- Joins the roof's front bar to a side bar, at each front corner of a kiosk's clear case.
- Both bars are slotted aluminium, 40 square, mitred and meeting at 90°. Each has a slot for M5 nuts along the middle of its inner face.
- A heavy door hangs under the front bar. Held open and pulled down, it twists that bar about its own length with 16 N·m, shared by the two corners.
- Room: inside the corner, within the bars' 40 mm height. A cover lies on top and must stay flat.
- Fitted from below.
- Required: 8 a year. Indoors.

A mitre with nothing behind it would open when the door twists the front bar. An angle in the inner corner ties the two bars and hides behind them.

Each corner takes 8 N·m. On the side bar this tries to turn the leg about its screws. With the screws 32 apart, each sees 8,000 / 32 = 250 N, which a tightened M5 slot nut can hold. The holes therefore lie at 30 and 62 from the heel, which also leaves room for a key beside the other leg.

Stock angle of 76.2 × 76.2 × 6.35 gives the legs and a stiff root without bending or welding. A piece 36 long stays 2 inside the bars at top and bottom, clear of the cover.

So the work is one saw cut and four 5.5 holes. The piece is symmetrical and fits both corners.

CAD program (CadQuery, mm):

```python
"""Roof corner."""

import cadquery as cq

clearance = {3: 3.4, 4: 4.5, 5: 5.5, 6: 6.6, 8: 9, 10: 11}  # ISO 273
roof_corner_l, roof_corner_t, roof_corner_h, roof_corner_screws = 76.2, 6.35, 36, (30, 62)  # stock angle 3 x 3 x 1/4 inch


def make_roof_corner():
    """Joins the front bar to a side bar behind their mitre, and takes the twist of the door's hinges; drawn from its heel."""
    leg, t = roof_corner_l, roof_corner_t
    corner = (
        cq.Workplane("XY")
        .workplane(offset=-roof_corner_h / 2)
        .polyline([(0, 0), (leg, 0), (leg, t), (t, t), (t, leg), (0, leg)])
        .close()
        .extrude(roof_corner_h)
    )
    front_holes = (
        cq.Workplane("XZ")
        .pushPoints([(at, 0) for at in roof_corner_screws])
        .circle(clearance[5] / 2)
        .extrude(-t)
    )
    side_holes = (
        cq.Workplane("YZ")
        .pushPoints([(at, 0) for at in roof_corner_screws])
        .circle(clearance[5] / 2)
        .extrude(t)
    )
    return corner.cut(front_holes).cut(side_holes)


result = make_roof_corner()
```
